A table-top robot arm is fixed to a kiosk counter that is bolted only from beneath. This part stays on the counter, while the arm's foot comes off from above.

- Foot: flat underside, bearing from 92 to 129 mm across, but cut off straight at 54 mm from the axis on the 0° side. Four M6 screws come down on a 115 mm circle at 45°, 135°, 225° and 315° and reach 7 mm below the underside. Two 6 mm dowels locate it on the same circle at 90° and 270°.
- Counter: eight M6 screws come up on a 116 mm circle, from 22.5° in steps of 45°, with two 6 mm dowels at 0° and 180°.
- Loads: up to 160 N·m of tilting and 160 N·m about the upright axis, both reversing.
- Everything stays within a 150 mm circle.
- Drinks are spilled on it and wiped off.
- 1,500 a year.

Two bolt patterns have to meet in one flat piece, one worked from above and one from below. A ring turned from 6061 and then drilled does this.

The holes of both patterns fall on sixteen even steps of 22.5°, so neighbours keep about 16 mm of metal between them. All go straight through: twelve M6 threads and four reamed 6 mm holes.

The plate is 8 mm thick, so the foot's screws engage for 7 mm and end 1 mm above the counter. Tilting loads the two far screws with about 160 / (2 × 0.095) = 0.84 kN each, which is little for an M6 in that depth of aluminium.

The outside of 136 mm leaves 7 mm beyond the counter's holes. The 90 mm bore takes out metal that carries nothing, since the foot bears only from 92 mm outward. All rims have a 0.5 mm chamfer.

Three holes are sealed against spilled drinks. On the 0° side the foot ends at 54 mm, so the counter's dowel hole there lies open and the threads at 22.5° and 337.5° reach 2.6 mm past the foot: a drink would stand in them and seep down into the counter. As the plate is bolted down, these two screws get sealing thread locker, and all three holes are filled with silicone, flush with the top, before the foot goes on. It is a neutral-cure silicone, as the acetic kind attacks aluminium.

The part in CadQuery (millimetres):

```python
"""Counter plate."""

import cadquery as cq

LEAD_IN = 0.5  # chamfer on the rims of bore and outside
PLATE_D, PLATE = 136, 8
COUNTER_R, PLATE_BORE_R = 58, 45  # eight M6 and two dowels come up through the counter
FOOT_BOLT_R = 57.5  # four M6 and two dowels on a 115 circle, where a straight key passes the housing above

plate = (
    cq.Workplane("XY")
    .circle(PLATE_D / 2)
    .circle(PLATE_BORE_R)
    .extrude(PLATE)
    .edges("%CIRCLE")
    .chamfer(LEAD_IN)
)

# The counter's holes at 0, 22.5 and 337.5 degrees lie open beside the foot: filled with neutral-cure silicone once the plate is bolted down
holes = (
    cq.Workplane("XY")
    .polarArray(FOOT_BOLT_R, 45, 360, 4)  # foot bolts
    .circle(6 / 2)
    .polarArray(FOOT_BOLT_R, 90, 360, 2)  # dowels
    .circle(6 / 2)
    .polarArray(COUNTER_R, 22.5, 360, 8)  # counter bolts
    .circle(6 / 2)
    .polarArray(COUNTER_R, 0, 360, 2)  # counter dowels
    .circle(6 / 2)
    .extrude(PLATE)
)

result = plate.cut(holes)
```
